A polished fibre tip must arrive clean. Design the cap that protects it until the plug is used; fingers pull it off, and it may go back on.

Measured from the plug's nose, x = 0, X forward:
- ceramic ferrule, 2.499 mm diameter, its end at x = 2.2, narrowed over the last 0.6 mm;
- round it a recess, 4.8 mm diameter, with a flat floor at x = -5.3;
- the nose is 5.5 mm square, and the next plug sits 12.7 mm away.

Nothing may touch the ferrule's end face. The ferrule rests on a spring that starts to give at 8 N, so fitting the cap should take less. The whole plug, capped, has 10 mm ahead of the nose. Dry indoor use, -10 to +60 °C. This is a throwaway item, 400,000 a year.

Gripping the ferrule is the simplest way to hold on, but the end face must stay untouched. So the cap finds its depth elsewhere: a long spigot, 4.1 mm across at its end, seats on the recess's floor. The blind bore then stops 0.6 mm ahead of the tip.

The bore is loose at the mouth, 2.7 mm, and guides the ferrule to a short land 0.09 mm under its size. The land starts 1.7 mm behind the tip, and with the ferrule's narrowed end only about 1.1 mm of it grips. That keeps the push low; whether it stays under 8 N is to be tested.

Outside, a rounded head of 5.6 mm diameter and 3.3 mm length gives the fingers a hold and ends 4.8 mm ahead of the nose.

LDPE is cheap and soft enough to stretch over the ferrule. The shape is round with a blind bore, so it moulds with a straight pull, parted behind the head.

CAD program (CadQuery, mm):

```python
"""SC dust cap. Its spigot seats on the floor of the housing's recess, clear of the polished tip."""

import cadquery as cq

running = 0.1
lead = 0.3
cap_grip, cap_room = 0.09, 0.6  # a dust cap's bore under the ferrule's size, and its room ahead of the tip
sc_cap_l, sc_cap_head_d, sc_cap_head_l, sc_cap_neck_d, sc_cap_r = 4.8, 5.6, 3.3, 4.3, 0.8
sc_cap_grip_l = 1.7
sc_recess_depth = 5.3
sc_tip = 2.2
sc_ferrule_d = 2.499


def section(*corners):
    """Half section of a round piece about X, from its (x, diameter) corners."""
    return cq.Workplane("XY").polyline([(x, d / 2) for x, d in corners]).close()


def dust_cap_bore(mouth, tip, d, grip_l):
    """(x, diameter) from the mouth inward: a cone that leads the ferrule, and a short land that grips it."""
    land, floor = tip - grip_l, tip + cap_room
    return [(mouth, d + 2 * running), (land - lead, d + running), (land, d - cap_grip), (floor, d - cap_grip), (floor, 0)]


head = sc_cap_l - sc_cap_head_l
cap = (
    section((sc_cap_l, 0), (sc_cap_l, sc_cap_head_d - running), (head, sc_cap_head_d), (head, sc_cap_neck_d),
            (-sc_recess_depth, sc_cap_neck_d - 2 * running), *dust_cap_bore(-sc_recess_depth, sc_tip, sc_ferrule_d, sc_cap_grip_l))
    .revolve(360, (0, 0, 0), (1, 0, 0))
    .faces(">X").edges().fillet(sc_cap_r)
)

result = cap
```
